Small drag elements keep a chuck's length stop from turning when the spindle starts and stops. The stop is an M16 × 1 screw, turned by hand with a key. Two radial holes in its thread, opposite each other, take one element each: 3.0 mm across, with a flat-edge depth from 8.0 down to 5.5 mm from the screw's axis, then a 118 degree drill point. The mating thread in the body has its crests about 7.5 mm from the axis and its roots at 8.0. Coolant washes over everything. The element must stay in its hole while the screw is fitted. With two in each chuck, we use 4,000 a year.

Rubber gives drag without marking the thread, and polyurethane stands the rubbing. I cut the plug from extruded tube, so it needs no mould.

At 3.2 mm across it presses into the 3.0 hole and holds itself. At 2.6 long it reaches 8.1 mm from the axis, so the body's thread crests, at about 7.5, squeeze it by some 0.6 mm.

Rubber doesn't compress, it only moves, and that is why the plug is hollow. A solid one would have 20.9 mm³ to fit into a hole of 19.8 including the drill point, and the screw would jam. With a 1.6 mm bore the rubber comes to 15.7 mm³ and has somewhere to go.

CAD program (CadQuery, mm):

```python
"""Friction plug."""

import cadquery as cq

PLUG_D, PLUG_BORE_D, PLUG_L = 3.2, 1.6, 2.6  # free size; the bore gives the rubber room

plug = (
    cq.Workplane("XY")
    .circle(PLUG_D / 2)
    .circle(PLUG_BORE_D / 2)
    .extrude(PLUG_L)
)

result = plug
```
